A robot vacuum's dust bin has a door that also holds the filter, and air must not leak in past it at 2300 Pa of suction. The bin's rim is a rectangle 170 x 57 mm with corners of 4 radius and a wall 2 wide. Shut, the door's face stands 0.95 from it. The door's plug enters the bin 2.45 inside the outline. A light plastic latch and two knuckles hold the door, so the seal must not push hard. The owner opens it weekly and may rinse the bin. Yearly need: 500,000.

With only a light latch to close it, the door needs a seal that gives easily and still follows a long rim. Soft foam does both. Solid rubber would need far more force for the same squeeze.

The sheet is 1.5 thick. In a gap of 0.95 it is squeezed by 37%, which leaves something in hand when the door bows or the foam takes a set.

The ring follows the rim's outline and is 2.4 wide. It thus covers the 2 mm wall with 0.4 to spare inward, and stops 0.05 short of the door's plug, which centres it as it is stuck on. Its adhesive back holds it to the door, so it comes away from the rim each time the bin is opened. A flat ring of one thickness needs only a cutting die.

The model, in build123d:

```python
"""Door gasket."""

import math
from functools import cache
from build123d import *

DRAFT = 1.0
BOX_HALF = 85
BOX_LOW = 13.6
BOX_HIGH = 70.6
BOX_WALL = 2
DOOR_SEAL_T = 1.5


def rect(x0, x1, y0, y1, r=0):
    with BuildSketch() as s:
        with Locations(((x0 + x1) / 2, (y0 + y1) / 2)):
            RectangleRounded(abs(x1 - x0), abs(y1 - y0), r) if r else Rectangle(abs(x1 - x0), abs(y1 - y0))
    return s.sketch


def prism(sketch, start, end, draft=DRAFT, on=Plane.XY):
    """A sketch drawn at start and extruded to end; its sides lean in by draft on the way."""
    way, solids = on.z_dir * math.copysign(1, end - start), []
    for face in sketch.faces():
        solid = Solid.extrude(on.offset(start).location * face, way * abs(end - start))
        sides = [f for f in solid.faces() if abs(f.normal_at().dot(way)) < 0.5]
        solids.append(solid.draft(sides, Plane(on.offset(start).origin, z_dir=way), draft) if draft else solid)
    return Part(solids)


def pad(sketch, start, end, draft=DRAFT, on=Plane.XY):
    add(prism(sketch, start, end, draft, on).solids())


def block(sketch, start, end, on=Plane.XY):
    pad(sketch, start, end, 0, on)


def door_outline(inset):
    return rect(-BOX_HALF + inset, BOX_HALF - inset, BOX_LOW + inset, BOX_HIGH - inset, 4 - inset)


@cache
def make_door_gasket():
    """Squeezed by 37% on the bin's rim."""
    with BuildPart() as gasket:
        block(door_outline(0) - door_outline(BOX_WALL + 0.4), 0, DOOR_SEAL_T)
    return gasket.part


result = make_door_gasket()
```
